A belt drives a robot's wrist reducer from a motor lying behind it. One piece must hold both on the side of the forearm. Origin: J5's axis on the forearm's side face; y forward, z up; heights outward.
- Forearm: M4 threads at y/z −50/±19 and −150/±14.
- Reducer: Ø62, standing 1 mm out of the face; eight M3 on Ø56, the first at 22.5°; a 46 × 1 O-ring keeps its grease in.
- Its input shaft needs a 6 × 13 × 5 ball bearing just outside it.
- Motor: flange on the inner side, four M3 on Ø56 at 45°, about 111 mm behind J5. It must shift 2 mm to tighten the belt. Its pulley is Ø22.3.
- Belt pull about 65 N at peak. Only this piece keeps the reducer's housing from turning, against 34 N m at peak.
- Room: the pulleys start at height 6.5. Cover bosses, Ø13, stand at 24.7/±24.7, −36/±33.5, −93/±34.5 and −150/±34.5.
- 400 a year.

With the pulleys starting 6.5 mm out, a flat 6 mm plate uses the height and leaves half a millimetre. The reducer's 34 N m loads it far more than the 65 N pull: edgewise, 34,000 / (6 × 52² / 6) makes 13 MPa, and 6061-T6 yields at about 275. The outline, the screw holes and the motor's slots are laser cut, which needs no tool at 400 a year.

What must line up is then milled in one set-up: a 62.03 mm recess, 1 mm deep, that centres the reducer, the bearing's 13.03 mm seat, and the reducer's eight threads. A shallower step, 48 mm across and 0.8 deep, takes the O-ring. The bearing's seat runs right through without a shoulder, so the bearing is bonded in with retaining compound.

The outline follows the cover's bosses. Behind the reducer the plate is 52 mm high, which passes between the rear ones, and two bites of 8 mm radius at its nose clear the front pair.

The motor's four screws and its shaft pass through slots 2 mm longer than they are wide, so the whole motor slides to tighten the belt. The middle slot is 26 mm high, and the motor comes out with its pulley on.

The model, in CadQuery:

```python
"""J5 plate. From J5's axis x runs forward and y up; z = 0 is the outer face, and z = 6 lies on the forearm's side face."""

import math
import cadquery as cq

SLIP = 0.03  # play of a pilot, doubled on large ones and trunnions
CLEAR = {3: 3.4, 4: 4.5, 5: 5.5, 6: 6.6, 10: 11}
NOSE_SCREWS = [(24.7, -24.7), (24.7, 24.7)]
BELT = (3, 100, 6)  # HTD 3M: pitch, teeth, width
PULLEYS = (20, 32)
J5_PLATE = (6, 26, -157)  # thickness, half height, rear end
J5_PLATE_SCREWS = [(y, s * z) for y, z in ((-50, 19), (-150, 14)) for s in (-1, 1)]

B686 = (6, 13, 5)  # bearing: d, od, b
WRIST_UNIT = (62, 56, 3, 8)  # flat strain wave reducer: od, pcd, screw, n
WRIST_MOTOR_PLATE = 46  # the front plate's diameter
PULLEY_R = [n * BELT[0] / (2 * math.pi) for n in PULLEYS]
_spare = (BELT[0] * BELT[1] - math.pi * sum(PULLEY_R)) / 4
BELT_CENTRES = _spare + math.sqrt(_spare**2 - (PULLEY_R[1] - PULLEY_R[0]) ** 2 / 2)

thickness, half, rear = J5_PLATE
od, pcd, screw, n = WRIST_UNIT


def j5_plate_blank():
    """Seen along J5: it carries the reducer, and the motor in slots that tighten the belt."""
    arm = (
        cq.Workplane("XY", origin=(rear / 2, 0, 0))
        .rect(-rear, 2 * half)
        .extrude(thickness)
        .edges("|Z")
        .fillet(10)
    )
    slots = (
        cq.Workplane("XY", origin=(-BELT_CENTRES, 0, 0))
        .slot2D(2 + 26, 26)
        .extrude(thickness)
        .polarArray(pcd / 2, 45, 360, 4, rotate=False)
        .slot2D(2 + 4.5, 4.5)
        .extrude(thickness)
    )
    return (
        cq.Workplane("XY")
        .circle(od / 2 + 1)
        .extrude(thickness)
        .pushPoints(NOSE_SCREWS)  # room for the cover's bosses
        .circle(8)
        .cutBlind(thickness)
        .union(arm)
        .pushPoints(J5_PLATE_SCREWS)
        .circle(CLEAR[4] / 2)
        .cutBlind(thickness)
        .cut(slots)
    )


# for the reducer and its O-ring
reducer_seat = cq.Workplane("XY", origin=(0, 0, thickness - 1)).circle((od + SLIP) / 2).extrude(2)
ring_seat = cq.Workplane("XY", origin=(0, 0, thickness - 1.8)).circle((WRIST_MOTOR_PLATE + 2) / 2).extrude(2)

result = (
    j5_plate_blank()
    .cut(reducer_seat)
    .cut(ring_seat)
    .pushPoints([(0, 0)])
    .circle((B686[1] + SLIP) / 2)
    .cutBlind(thickness)
    .polarArray(pcd / 2, 22.5, 360, n)
    .circle(screw / 2)
    .cutBlind(thickness)
)
```
